A gear rack lies on top of a router's 1970 mm long beam, and from behind a hand could reach it. Design the guard that closes this side and also gives the rear lip of a fabric bellows something to slide on. The lip's lower edge hangs 57 mm above the beam's top, and its pleats reach from the beam's back face to 20 mm in front of it. The beam's back has five M5 threads at 450 mm pitch, 30 mm below its top. A shelf on the moving carriage passes 58 mm above the beam's top, and a sensor barrel travels 19 mm in front of the beam's back face. Behind that face 28 mm are free. A plate is welded to each end of the beam and stands out 8 mm behind that face. One per machine makes 200 a year.

The gap to close is 58 mm high, and the shelf runs along its upper edge. An angle of 3 mm DC01 sheet stands against the beam's back and rises 55 mm above its top, which leaves 3 mm under the shelf.

At the top it bends forward. This flange lies 2 mm under the bellows' lip, which slides on it where the cloth sags, and it keeps the long sheet straight between screws 450 mm apart. It reaches 14 mm in front of the beam's back, so the passing sensor clears it by 5 mm. The lip's pleats reach 6 mm further forward and rub across the flange's front edge. A sharp cut there would wear the cloth, so the edge's upper corner is rounded to 1 mm before the cover is coated.

The upright is 99 mm high and ends 14 mm below the screws. Five 6.6 mm holes on M5 screws take up scatter along the row. A cover 2 mm short of the beam at each end would clear the end plates but not their welds: a fillet with 4 mm legs would reach 2 mm under each end of the upright, which then couldn't lie flat. So the cover is 1954 mm long, 8 mm short at each end, and clears the welds by 4 mm. The rack ends 285 mm inside the beam's ends, out of a finger's reach through that gap. The cover is laser-cut, rounded along the flange's front edge, bent once and powder coated.

The model, in build123d:

```python
"""Rack cover. On the beam's back: it keeps fingers from the X rack, and the bellows' rear lip slides on it.
Its origin is at the middle of the beam's length, on its back face and 55 above its top; x runs along the beam, y backward, z up"""

import math
from build123d import *

SHEET, BEND_R, HEAVY_SHEET = 2, 2, 3
CLEAR = {3: 3.4, 4: 4.5, 5: 5.5, 6: 6.6, 8: 9, 10: 11, 12: 13.5}
BEAM_L = 1970
RACK_COVER_Z = 1300
RACK_COVER_SCREW_Z = 1215
RACK_COVER_PITCH = 450
EAST, WEST, BACK, FRONT, UP, DOWN = (Vector(v) for v in ((1, 0, 0), (-1, 0, 0), (0, 1, 0), (0, -1, 0), (0, 0, 1), (0, 0, -1)))


def rod(points, way, d, length, mode=Mode.ADD):
    """Cylinders that start at the points and run along way."""
    with Locations(*[Plane(p, z_dir=way).location for p in points]):
        Cylinder(d / 2, length, align=(Align.CENTER, Align.CENTER, Align.MIN), mode=mode)


def drill(points, way, d, depth):
    rod(points, way, d, depth, Mode.SUBTRACT)


def rounded_corner(before, corner, after, r):
    """Start, middle and end of the arc that rounds a corner, and the directions in and out."""
    a, b = (corner - before).normalized(), (after - corner).normalized()
    half = math.radians(a.get_angle(b)) / 2
    middle = corner + (b - a).normalized() * r * (1 / math.cos(half) - 1)
    return corner - a * r * math.tan(half), middle, corner + b * r * math.tan(half), a, b


def folded(plane, corners, width, t=SHEET, r=BEND_R):
    """Sheet bent to a line of corners, with the metal on the line's left; r is the inside radius."""
    points = [Vector(*c) for c in corners]
    left = lambda way: Vector(-way.Y, way.X).normalized() * t
    near, far = points[0], points[0] + left(points[1] - points[0])
    with BuildSketch(plane) as section:
        with BuildLine():
            Line(near, far)
            for before, corner, after in zip(points, points[1:], points[2:]):
                outside = (corner - before).cross(after - corner).Z > 0
                start, middle, end, a, b = rounded_corner(before, corner, after, r + t * outside)
                Line(near, start)
                Line(far, start + left(a))
                ThreePointArc(start, middle, end)
                ThreePointArc(start + left(a), middle + left(a + b), end + left(b))
                near, far = end, end + left(b)
            Polyline(near, points[-1], points[-1] + left(points[-1] - points[-2]), far)
        make_face()
    extrude(section.sketch, width, dir=plane.z_dir)


def spaced(length, pitch):
    """As many places at that pitch as fit a length, about its middle."""
    count = math.ceil(length / pitch)
    return [(k - (count - 1) / 2) * pitch for k in range(count)]


length, holes = BEAM_L - 16, RACK_COVER_SCREW_Z - RACK_COVER_Z  # 8 short at each end, clear of the end plates' welds
with BuildPart() as cover:
    folded(Plane.YZ.offset(-length / 2), [(HEAVY_SHEET, holes - 14), (HEAVY_SHEET, 0), (-14, 0)], length, HEAVY_SHEET, HEAVY_SHEET)
    fillet(cover.edges().filter_by(Axis.X).group_by(Axis.Y)[0].sort_by(Axis.Z)[-1], 1)  # the bellows' pleats rub across this edge
    drill([(x, 0, holes) for x in spaced(BEAM_L, RACK_COVER_PITCH)], BACK, CLEAR[6], HEAVY_SHEET)

result = cover.part
```
